Deck of the right half of a four-wheeled inspection robot. Positions are (x; y) in mm: x rearward from the frame's pivot, y outward from the centre plane.

1. It lies on a frame leg at y 5–55 and on packing at y 74–110, between walls at y 8 and 112. The frame ends at x ±118.
2. A servo lug, 28 × 3 mm, passes down at x ±95, y 52–55.
3. M3 screws pass at (±76.5, ±113.5; 38.5, 47.5) and (±113; 101), and 2.9 mm screws at (127; 20, 96).
4. M3 threads, with nothing above the top face, at (±19; 16, 46), (±113; 83), (0; 83, 101), (±74; 87.5, 98.5), (±85, ±105; 76.5), (−51.4, −25.2; 60), (10; 61), (33; 87).
5. An equipment box stands on it at x 119–149. When the nose rises 22°, the deck must meet the ground before the box, with 58 N.
6. Dry use; one a year.

The deck is flat and full of holes, so I laser-cut it from 2 mm 5052-H32 sheet. At 102 mm wide it drops between the walls with 0.5 mm free inside and 1.5 mm outside.

It runs from the frame's front end to x = 146, which is 28 mm past the frame's rear end. That tail is the skid under the box. The ground pushes it up, off the frame leg, so it bends at the screws at x = 113.5, which lie 32.5 mm from its end. If only 30 mm of its width bears the 58 N, less two 3.4 mm holes, it bends at 58 × 32.5/15.5 = 122 MPa, which this alloy stands. Its rear corners are rounded to 3 mm.

The twenty threads are flush clinch nuts, because boxes and boards must sit flat over them. Their 4.35 mm holes are drilled after cutting, since the nuts need a true bore. The thirteen plain holes are 3.4 mm and include a spare one at (−111; 62). Two slots of 29 × 5 mm pass the servo lugs with 0.5 mm at each end.

The model, in build123d:

```python
"""Right floor."""

from build123d import *

LEFT, RIGHT = -1, 1
FRONT, REAR = -1, 1
ENDS = (FRONT, REAR)
WHEELBASE = 190
AXLE_X = WHEELBASE / 2
M3_CLEAR = 3.4
FLUSH_NUT_HOLE = 4.35
FRAME_L = 236
FLOOR_T = 2
FLOOR_IN, FLOOR_OUT = 8.5, 110.5
SKID_X, SKID_R = 146, 3  # the floor's tail is the skid that keeps the box off the ground when a front wheel climbs
SPARE_HOLE = (-111, 62)
INNER_Y = 5
INNER_T = 3
INNER_FACE = INNER_Y + INNER_T
OUTER_Y = 114
OUTER_LEG = 40
OUTER_T = 2
LEG_SCREWS = [(x, y) for x in (-19, 19) for y in (16, 46)]
STRIP_L = 36
STRIP_W = 10
STRIP_Y, STRIP_PITCH = OUTER_Y - OUTER_LEG + STRIP_L / 2, 18
STRIP_X = (-(FRAME_L - STRIP_W) / 2, 0, (FRAME_L - STRIP_W) / 2)
STRIP_HOLES = [(x, STRIP_Y + k * STRIP_PITCH / 2) for x in STRIP_X for k in (-1, 1)]
STRIP_BOLTS = [(x, y) for x, y in STRIP_HOLES if x and y > STRIP_Y]
STRIP_SCREWS = [p for p in STRIP_HOLES if p not in STRIP_BOLTS]
SERVO_Y = 12
LUG_AT = 40
LUG_T = 3
LUG_W = 28
LUG_Y = SERVO_Y + LUG_AT
BRACKET_W = 18
BRACKET_PITCH = 37
BRACKET_ROWS = 9
BRACKET_Y = LUG_Y - BRACKET_W / 2
BOLT_ROWS = [BRACKET_Y + k * BRACKET_ROWS / 2 for k in (-1, 1)]
ARM_X = 21
ARM_SCREW_Y = (87.5, 98.5)
ARM_DOWEL_Y = (79, 107)
BRACKET_BOLTS, LEG_BOLTS = ([(e * (AXLE_X + k * BRACKET_PITCH / 2), y) for e in ENDS for y in BOLT_ROWS] for k in (-1, 1))
ARM_SCREWS, ARM_DOWELS = ([(e * (AXLE_X - ARM_X), y) for e in ENDS for y in rows] for rows in (ARM_SCREW_Y, ARM_DOWEL_Y))
FRAME_NUTS = LEG_SCREWS + STRIP_SCREWS + ARM_SCREWS
NOTCH_W = LUG_W + 1
HORN_Y = 65.5
HORN_T = 4.5
ADAPTER_Y = HORN_Y + HORN_T
SHOULDER_H = 6.25
DISC_T = 0.5
DISC_Y = ADAPTER_Y + SHOULDER_H
ENCODER_Y = DISC_Y + DISC_T / 2
ENCODER_PITCH = 20
ENCODER_SCREWS = [(e * AXLE_X + k * ENCODER_PITCH / 2, ENCODER_Y) for e in ENDS for k in (-1, 1)]
BOX_X = {LEFT: 123, RIGHT: 119}
BOX_FEET = (20, 96)
BOX_FOOT_X = 8
CELL_D = 26.2
BATTERY_FRONT = -79.5
BAY_L = 80
BATTERY_WALL = 1.2
BAY_FRONT = BATTERY_FRONT + BATTERY_WALL
BATTERY_Y = (INNER_FACE + OUTER_Y - OUTER_T) / 2
CELL_X = [BAY_FRONT + BAY_L / 2 + k * CELL_D for k in (-1, 0, 1)]
VALLEY_X = [x + CELL_D / 2 for x in CELL_X[:2]]
BATTERY_SCREWS = [(x, BATTERY_Y) for x in VALLEY_X]
POWER_SCREWS = [(10, 61), (33, 87)]
FLUSH_NUTS = {LEFT: FRAME_NUTS + ENCODER_SCREWS, RIGHT: FRAME_NUTS + ENCODER_SCREWS + BATTERY_SCREWS + POWER_SCREWS}
side = RIGHT

front, rear = -FRAME_L / 2, SKID_X
with BuildPart() as plate:
    with BuildSketch() as blank:
        with Locations(((front + rear) / 2, side * (FLOOR_IN + FLOOR_OUT) / 2)):
            Rectangle(rear - front, FLOOR_OUT - FLOOR_IN)
        for end, radius in ((0, 1), (-1, SKID_R)):
            fillet(blank.vertices().group_by(Axis.X)[end], radius)
        with Locations(*[(e * AXLE_X, side * (LUG_Y + LUG_T / 2)) for e in ENDS]):
            RectangleRounded(NOTCH_W, LUG_T + 2, 0.5, mode=Mode.SUBTRACT)
    extrude(blank.sketch, FLOOR_T)
    with Locations(*[(x, side * y, FLOOR_T) for x, y in [*BRACKET_BOLTS, *LEG_BOLTS, *STRIP_BOLTS, SPARE_HOLE, *[(BOX_X[side] + BOX_FOOT_X, y) for y in BOX_FEET]]]):
        Hole(M3_CLEAR / 2)
    with Locations(*[(x, side * y, FLOOR_T) for x, y in FLUSH_NUTS[side]]):
        Hole(FLUSH_NUT_HOLE / 2)

result = plate.part
```
